- Outer box of the forward camera on a small research quadcopter. Datum: centre of its back, y up, z along the line of sight.
- Behind it are two ribs with M2 threads at (±8, 7) and (±8, -11), and pegs 2.5 mm across and 2 mm tall at (±8, 2).
- The camera's lead passes through the back between y = -7 and 0, with a plug 7 x 2.8 mm.
- Inside sits a carrier 32.9 mm square, from z = 6.7 to 20, with M2 threads in both flanks at y = 5 and -10, z = 11.5. Screw heads there must be flush.
- A front panel 34.2 mm square and 3 mm thick ends at z = 23.
- The carrier must come out forwards with the case left in place.
- It may carry 20 g of extra equipment. Visitors see it, so it should be smooth and dark.
- 20 a year.

The carrier leaves towards the front, so the case is an open box that is screwed to the ribs from inside. Its cavity is 33.4 mm square, 0.25 mm clear of the carrier on each side. Walls of 1.8 mm make it 37 mm outside. They take 4.5 mm countersinks 1.05 mm deep for the flush side screws and keep 0.75 mm beneath.

At the mouth a recess 34.6 mm square and 3 mm deep takes the panel, inside a 1.2 mm rim. The back is 2 mm thick, as deep as the pegs are tall, so they don't stand up inside. Its 9 x 7 mm port lets the lead through with its plug on.

It is sintered in PA12, tumbled smooth and painted satin black.

CAD program (CadQuery, mm):

```python
"""Camera case. Screwed on from inside, so that it comes off from the front."""

import cadquery as cq

PRINTED_CLEAR = 2.4
M2_SINK_D = 4.5
PEG_HOLE = 3
CASE_W, CASE_D, CASE_RIM, CASE_EDGE, CASE_ROUND = 37, 23, 1.2, 0.3, 0.6
CASE_WALL, CASE_BACK, CASE_CORNER = 1.8, 2, 1.5
FRONT_T = 3
FRONT_CORNER = 0.5
SIDE_SCREW_Y, SIDE_SCREW_Z = (5, -10), 11.5
PORT, PORT_Y, PORT_R = (9, 7), -3.5, 2
MOUNT_X = 8
MOUNT_SCREW_Y = (7, -11)
MOUNT_PEG_Y = 2
CAVITY_W = CASE_W - 2 * CASE_WALL
REBATE_W = CASE_W - 2 * CASE_RIM


def back_screws():
    return [(side * MOUNT_X, y) for side in (-1, 1) for y in MOUNT_SCREW_Y]


def rounded_block(width, depth, height, radius, origin=(0, 0, 0)):
    """A block standing on its origin, with rounded upright edges."""
    return (
        cq.Workplane("XY", origin=origin)
        .box(width, depth, height, centered=(True, True, False))
        .edges("|Z")
        .fillet(radius)
    )


cavity = rounded_block(CAVITY_W, CAVITY_W, CASE_D, CASE_CORNER, (0, 0, CASE_BACK))
rebate = rounded_block(REBATE_W, REBATE_W, FRONT_T, FRONT_CORNER, (0, 0, CASE_D - FRONT_T))
port = rounded_block(*PORT, CASE_BACK, PORT_R, (0, PORT_Y, 0))
screw_holes = cq.Workplane("XY").pushPoints(back_screws()).circle(PRINTED_CLEAR / 2).extrude(CASE_BACK)
peg_holes = (
    cq.Workplane("XY")
    .pushPoints([(-MOUNT_X, MOUNT_PEG_Y), (MOUNT_X, MOUNT_PEG_Y)])
    .circle(PEG_HOLE / 2)
    .extrude(CASE_BACK)
)

part = (
    rounded_block(CASE_W, CASE_W, CASE_D, CASE_ROUND)
    .faces("<Z or >Z")
    .edges()
    .chamfer(CASE_EDGE)
    .cut(cavity)
    .cut(rebate)
    .cut(port)
    .cut(screw_holes)
    .cut(peg_holes)
)

# The countersinks in both flanks of the camera case, z pointing out.
for side in (-1, 1):
    flank = cq.Plane(origin=(side * CASE_W / 2, 0, SIDE_SCREW_Z), xDir=(0, 1, 0), normal=(side, 0, 0))
    part = (
        part.copyWorkplane(cq.Workplane(flank))
        .pushPoints([(y, 0) for y in SIDE_SCREW_Y])
        .cskHole(PRINTED_CLEAR, M2_SINK_D, 90, depth=CASE_WALL)
    )

result = part
```
